Each support leg of a pallet stacker ends in a load roller, held between two side pieces. Design the side piece; 1,200 are needed a year. Heights are from the floor, lengths from the roller's axis.

- Roller: 80 mm in diameter, 80 wide, on a 20 mm axle 40 above the floor. The axle must not turn, yet must come out for service.
- Leg: solid steel, from 20 to 80 high, ending 100 behind the axis. Each side has a step 81 long over its full height; the step's face lies 44 from the roller's mid-plane.
- A cross bar, from 26 to 71 high, joins the two pieces 90 ahead of the axis.
- Load: 3.7 kN upward at the axle, on rough concrete.
- A fork drops over the assembly: stay below 84 high and within 64 of the mid-plane. Keep at least 8 off the floor.

The piece is a short cantilever: 3.7 kN at 100 mm gives 370 N·m where the leg ends. I use 10 mm S355 plate, cut by laser. There it is 56 mm high, so the stress is 370,000 / (10 × 56² / 6) = 71 MPa.

It runs 80 mm into the leg's step and stays 2 mm inside the leg's top and bottom edges, which leaves a ledge for a weld all round. Lying on the step's face, it clears the roller by 4 mm.

Below the axle the edge drops to 10 mm above the floor, to keep material round the hole, then rises in large radii toward the leg and the tip. The tip matches the cross bar's height.

The axle hole is reamed after welding, in line with the opposite piece. An M6 thread from below runs into it, so a set screw in each piece locks the axle and frees it again.

CAD program (build123d, mm):

```python
"""Roller cheek. About the roller's axis. In the leg's step it is 56 high, 2 inside the leg's top and bottom edges, and is welded all round; 71 MPa at the rated load."""

import math
from build123d import *

PLATE = 10
FRAME_Z = 20
LEG_H = 60
LEG_END = -530
LEG_TOP = FRAME_Z + LEG_H
ROLLER_X = -630
ROLLER_D = 80
NOSE_X = -720
NOSE_Z = 26
NOSE_H = 45
CHEEK_LOW = 10
CHEEK_LAP = 80
CHEEK_SUNK = 2
AXLE_D = 20
HIGH = (Align.CENTER, Align.CENTER, Align.MAX)


def tan(degrees):
    return math.tan(math.radians(degrees))


def outline(corners):
    """A face with these corners, each rounded by its radius."""
    points, arcs = [Vector(*c[:2]) for c in corners], []
    for k, (p, corner) in enumerate(zip(points, corners)):
        come, go = (p - points[k - 1]).normalized(), (points[(k + 1) % len(points)] - p).normalized()
        reach = corner[2] * tan(come.get_angle(go) / 2) if len(corner) > 2 else 0
        arcs.append((p - come * reach, come, p + go * reach))
    edges = []
    for (start, way, end), (following, _, _) in zip(arcs, arcs[1:] + arcs[:1]):
        if (end - start).length > 1e-6:
            edges.append(Edge.make_tangent_arc(start, way, end))
        edges.append(Edge.make_line(end, following))
    face = Face(Wire(edges))
    return face if face.normal_at().Z > 0 else -face


def facing(point, way, across=None):
    """A place at the point whose z looks that way."""
    return Plane(origin=point, z_dir=way, x_dir=across).location


def drill(places, diameter, depth):
    """Holes in the part at hand, from each place down its z."""
    with Locations(*places):
        Cylinder(diameter / 2, depth, align=HIGH, mode=Mode.SUBTRACT)


LOCK_TAP = facing((0, CHEEK_LOW - ROLLER_D / 2, PLATE / 2), (0, -1, 0))

root, tip, floor, low, high = LEG_END - ROLLER_X, NOSE_X - ROLLER_X, -ROLLER_D / 2, FRAME_Z + CHEEK_SUNK, LEG_TOP - CHEEK_SUNK
edge = [(tip, NOSE_Z), (-25, CHEEK_LOW, 60), (25, CHEEK_LOW, 60), (root, low, 100), (root + CHEEK_LAP, low), (root + CHEEK_LAP, high), (-40, high, 100), (tip, NOSE_Z + NOSE_H)]
with BuildPart() as cheek:
    with BuildSketch():
        add(outline([(u, floor + z, *r) for u, z, *r in edge]))
        Circle(AXLE_D / 2, mode=Mode.SUBTRACT)
    extrude(amount=PLATE)
    drill([LOCK_TAP], 6, ROLLER_D / 2 - CHEEK_LOW)

result = cheek.part
```
